This part closes the bottom of a welded hydraulic oil tank and fixes the tank to a tray in a small crawler.

- Datum: the machine's centre line (x) and the tank's front face (y = 0).
- The tank's walls are 3 mm steel, 240 mm wide over the outside and 394 mm long. Oil stands up to 315 mm deep, 24 l in normal use.
- The tray is 8 mm steel with M8 threads at x = ±137, y = 104 and 344. It has an opening 180 × 294 mm under the tank.
- Hoses and cables run beyond x = ±150. A battery box begins at y = 398.
- The screws must be reached from above with the tank in place.
- It must stay oil-tight under engine vibration.
- 25 machines a year.

One flat plate can be both floor and mounting flange, which saves separate feet and their welds. It is laser-cut from 4 mm S235, 298 × 403 mm.

It stands out 29 mm on each side of the tank. The 9 mm screw holes lie 17 mm from the wall, so a 13 mm head leaves 10.5 mm for the weld and the key. In front it stands out 6 mm and behind only 3, because the battery box is close; both are ledges for an outside fillet weld.

Over the tray's opening the oil presses with 870 × 9.81 × 0.315 = 2.7 kPa. Across 180 mm that bends the plate to about 4 MPa. The 4 mm is therefore for welding to 3 mm walls and for the screws, and an M8 × 12 still fills the tray's 8 mm of thread.

The model, in build123d:

```python
"""Tank base. Here y counts from the machine's front, so the tank's front face lies at y = 1096; z = 0 is the plate's underside."""

from math import dist
from build123d import *

SIDES = (1, -1)
LEFT = (1, 0, 0)
BACK = (0, 1, 0)
UP = (0, 0, 1)
CLEAR = {3: 3.4, 4: 4.5, 5: 5.5, 6: 6.6, 8: 9, 10: 11, 12: 13.5, 16: 17.5}
TANK_Y = (1096, 1490)
TANK_BASE_T = 4
TANK_SCREWS = [(s * 137, y) for s in SIDES for y in (1200, 1440)]
CUT = Mode.SUBTRACT


def across(axis, at):
    return {"x": Plane.YZ.offset(at), "y": Plane.XZ.offset(-at), "z": Plane.XY.offset(at)}[axis]


def along(axis):
    return {"x": LEFT, "y": BACK, "z": UP}[axis]


def outline(plane, corners):
    """A sketch of one closed outline."""
    area = sum(a[0] * b[1] - a[1] * b[0] for a, b in zip(corners, [*corners[1:], corners[0]]))
    with BuildSketch(plane) as sketch:
        Polygon(*[c[:2] for c in (corners if area > 0 else corners[::-1])], align=None)
        for radius in sorted({c[2] for c in corners if len(c) > 2 and c[2]}):
            spots = [c[:2] for c in corners if c[2:] == (radius,)]
            fillet([v for v in sketch.vertices() if any(dist((v.X, v.Y), spot) < 1e-4 for spot in spots)], radius)
    return sketch.sketch


def oblong(u0, u1, v0, v1, r=0):
    return [(u0, v0, r), (u1, v0, r), (u1, v1, r), (u0, v1, r)]


def plate(axis, start, end, corners, mode=Mode.ADD):
    extrude(outline(across(axis, start), corners), end - start, dir=along(axis), mode=mode)


def block(x0, x1, y0, y1, z0, z1, r=0, mode=Mode.ADD):
    plate("z", z0, z1, oblong(x0, x1, y0, y1, r), mode)


def circles(plane, d, centres):
    with BuildSketch(plane) as sketch:
        with Locations(*centres):
            Circle(d / 2)
    return sketch.sketch


def bosses(axis, start, end, d, centres=((0, 0),), mode=Mode.ADD):
    extrude(circles(across(axis, start), d, centres), end - start, dir=along(axis), mode=mode)


def holes(axis, start, end, d, centres=((0, 0),)):
    bosses(axis, start, end, d, centres, CUT)


with BuildPart() as part:
    block(-149, 149, TANK_Y[0] - 6, TANK_Y[1] + 3, 0, TANK_BASE_T, 6)
    holes("z", 0, TANK_BASE_T, CLEAR[8], TANK_SCREWS)

result = part.part
```
